A toy quadcopter of 72 g flies on four ducted propellers. This is the one that turns clockwise seen from above; 400,000 a year.

Heights are from the motor's front face, mm.
- Shaft 1.0 across, standing out 5.0. The propeller must stay on by itself and pull off by hand tool.
- A fixed hub cover reaches up to 1.0. It has a hole 3.4 across round the shaft, in which the motor's bush, 2.5 across, stands up to 0.5.
- The guard's bore has a radius of 23.55, and its rim lies at 8.6. Blades must stay below the rim.
- Hover thrust 0.18 N at about 33,000 rpm; up to 0.33 N at 45,000 rpm.
- Motor torque: 0.75 mN m running, 1.5 peak.
- It will strike curtains, furniture and fingers.

Strikes decide the material: PP bends and springs back. It is injection moulded in one piece.

Two blades span 41.4, which leaves 2.8 to the bore. They stand at about 15° at three quarters of the radius, with 9 % camber. They thin from 1.0 at the root to 0.8 at the tip, about as thin as our moulds fill.

At 45,000 rpm a blade of 0.07 g, centred at 11, pulls with 0.00007 × 0.011 × 4,712² = 17 N. Over about 4 mm² at the root that is 4 MPa, low for PP.

The domed hub is hollow, and a stem inside it reaches from the crown down the shaft. With a flat end to the hollow at 7.3 and a stem solid above the shaft's end at 5.0, a ball 3.2 across would fit where stem and crown meet, against walls of about 0.95, and PP would sink or form a void there. So the hollow ends in a dome of radius 2.25 centred at 6.4, and a hole 1.2 across cores the stem from the hub's top down to 6.0. That leaves walls of about 0.8 to 1.0, and room for a ball of about 1.2 where stem and crown meet. The stem's bore is 0.97 over the top 2 mm only and looser below, so the shaft is guided before it is gripped. I expect about 33 N to pull it off, to be tested.

The part in CadQuery (millimetres):

```python
"""Propeller CW."""

import math
import cadquery as cq

DRAFT = 0.7
SHAFT_D = 1
SHAFT_L = 5
PROP_R, PROP_HUB_R, PROP_HUB_Z, PROP_DOME_Z = 20.7, 3.25, 3.4, 6.4  # heights over the can's face
BLADE_ROOT, BLADE_STATIONS, PROP_PITCH, CAMBER = 2.4, 10, 30, 0.09
BLADE_T, TIP_T, BLADE_LAND = 1, 0.8, 0.45  # at root, tip and edges: as thin as PP fills
STEM_Z, PROP_BORE, PROP_GRIP = 1, SHAFT_D - 0.03, 2  # tight over this length only: about 33 N pull it off
HOLLOW_R, CORE_D, CORE_Z = 2.25, 1.2, 6  # the hollow's dome, and the hole that cores the stem from above


def lean(height, degrees=DRAFT):
    return abs(height) * math.tan(math.radians(degrees))


def post(x, y, root, tip, d, draft=DRAFT):
    """A drafted round boss or core pin, d across at its tip."""
    direction = cq.Vector(0, 0, 1 if tip > root else -1)
    return cq.Workplane(obj=cq.Solid.makeCone(d / 2 + lean(tip - root, draft), d / 2, abs(tip - root), cq.Vector(x, y, root), direction))


def turned(profile):
    return cq.Workplane("XZ").polyline(profile).close().revolve(360, (0, 0, 0), (0, 1, 0))


def domed(r, foot_r, foot_z):
    """A round body under a dome of radius r, foot_r in radius at its foot."""
    return (
        cq.Workplane("XZ")
        .moveTo(0, foot_z)
        .lineTo(foot_r, foot_z)
        .lineTo(r, PROP_DOME_Z)
        .threePointArc((r * math.sqrt(0.5), PROP_DOME_Z + r * math.sqrt(0.5)), (0, PROP_DOME_Z + r))
        .close()
        .revolve(360, (0, 0, 0), (0, 1, 0))
    )


def blade_line(r, hand):
    """Leading and trailing edge (y, z) at radius r."""
    t = (r - BLADE_ROOT) / (PROP_R - BLADE_ROOT)
    lead = 1.3 + 1.7 * math.sin(math.pi * t ** 0.85) - 0.1 * t
    trail = 1.5 + 2.5 * math.sin(math.pi * t ** 0.62) + 0.1 * t
    top = PROP_DOME_Z - 0.35 + 0.9 * math.sin(2.1 * t)
    drop = (lead + trail) * PROP_PITCH / (2 * math.pi * (r + 2.6))
    return (hand * lead, top), (-hand * trail, top - drop * (0.87 + 0.2 * t))


def blade_radii():
    return [BLADE_ROOT + (PROP_R - BLADE_ROOT) * k / BLADE_STATIONS for k in range(BLADE_STATIONS + 1)]


def blade_rise(r):
    """How far the middle of the section arches over its chord, upward."""
    (y0, z0), (y1, z1) = blade_line(r, 1)
    return CAMBER * ((y1 - y0) ** 2 + (z1 - z0) ** 2) / abs(y1 - y0)


def blade_section(r, hand):
    (y0, z0), (y1, z1) = blade_line(r, hand)
    thick = BLADE_T + (TIP_T - BLADE_T) * (r - BLADE_ROOT) / (PROP_R - BLADE_ROOT)
    middle, half = (z0 + z1) / 2 + blade_rise(r), math.hypot(1, (z1 - z0) / (y1 - y0)) / 2
    land = half * BLADE_LAND

    def pole(up):
        """The Bezier's middle pole, which takes the skin through its mid-height."""
        return (y0 + y1) / 2, 2 * (middle + up * half * thick) - (z0 + z1) / 2 - up * land

    return (
        cq.Workplane("YZ", origin=(r, 0, 0))
        .moveTo(y0, z0 + land)
        .bezier([pole(1), (y1, z1 + land)], includeCurrent=True)
        .lineTo(y1, z1 - land)
        .bezier([pole(-1), (y0, z0 - land)], includeCurrent=True)
        .close()
        .val()
    )


hand = -1

blade = cq.Workplane(obj=cq.Solid.makeLoft([blade_section(r, hand) for r in blade_radii()]))

prop = domed(PROP_HUB_R, PROP_HUB_R, PROP_HUB_Z)
prop = prop.union(blade).union(blade.rotate((0, 0, 0), (0, 0, 1), 180))

# the hollow follows the dome, so that the crown is no thicker than the wall
prop = prop.cut(domed(HOLLOW_R, HOLLOW_R + lean(PROP_DOME_Z - PROP_HUB_Z + 0.1, 1), PROP_HUB_Z - 0.1))

prop = prop.union(post(0, 0, PROP_DOME_Z + HOLLOW_R + 0.15, STEM_Z, 2.6, 1))
prop = prop.cut(post(0, 0, PROP_DOME_Z + PROP_HUB_R + 0.1, CORE_Z, CORE_D))
prop = prop.cut(turned([(0, STEM_Z), (0.75, STEM_Z), (SHAFT_D / 2 + 0.03, STEM_Z + 0.3), (SHAFT_D / 2 + 0.02, SHAFT_L - PROP_GRIP - 0.2),
                        (PROP_BORE / 2, SHAFT_L - PROP_GRIP), (PROP_BORE / 2, SHAFT_L), (0, SHAFT_L)]))

result = prop
```
